- Job: the inboard side plate of a fork that holds a track's front idler wheel. It hands the wheel's load back to a cross plate.
- Datum: the wheel's axle, x to the rear.
- Axle: 29.8 mm diameter, passes through the plate and is pushed in by hand. It is clamped at its other end, not here.
- Cross plate: its front face stands at x = 98, is 100 mm high and centred on the axle's height.
- The wheel's bush flange, 44 mm across, turns close beside the plate.
- Room: the track passes 85 mm above and below the axle.
- Load: up to 4.1 kN to the rear and 1 kN down, when the track pulls hardest in reverse.
- Mud, water and fire heat.
- 60 a year.

Nearly all the load runs straight from the axle to the cross plate, so a flat plate in line with it is enough. I cut it by laser from 10 mm stainless 304, which needs no tooling.

The bore is 30.2 mm, so the axle slides in by hand. On 10 mm of plate the axle presses with 4100 / (29.8 × 10) = 14 MPa.

Round the axle the plate ends in a 25 mm radius. From there it widens in straight lines to the full 100 mm at the cross plate, which gives the longest weld and steadies the fork. All of it stays well inside the track's 85 mm.

A 44 × 30 mm window lies between bore and weld. Near its front end about 460 mm² remain, so the pull makes only 9 MPa there, and the downward load adds less than 20. The plate is flat and has no hand, so the same piece serves both sides of the vehicle.

The model, in build123d:

```python
"""Fork leg."""

from build123d import *

SLIP = 0.2  # what the bore has over the axle's nominal 30 mm; on the 29.8 mm axle that leaves 0.4 of play
PIN_D = 30
FORK_T, FORK_BACK, FORK_REACH = 10, (116, 100, 12), 98  # the back's width, height and thickness


def ring(points):
    return list(zip(points, points[1:] + points[:1]))


def flat(points):
    """A face on the sketch plane through the given corners."""
    area = sum(a[0] * b[1] - a[1] * b[0] for a, b in ring(list(points)))
    return Face(Wire.make_polygon(points if area > 0 else points[::-1]))


bore = PIN_D

with BuildPart() as piece:
    with BuildSketch():
        add(flat([(-6, -24.27), (FORK_REACH, -FORK_BACK[1] / 2), (FORK_REACH, FORK_BACK[1] / 2), (-6, 24.27)]))
        Circle(25)
        Circle((bore + SLIP) / 2, mode=Mode.SUBTRACT)
        with Locations((58, 0)):
            SlotOverall(44, 30, mode=Mode.SUBTRACT)
    extrude(amount=FORK_T)

result = piece.part
```
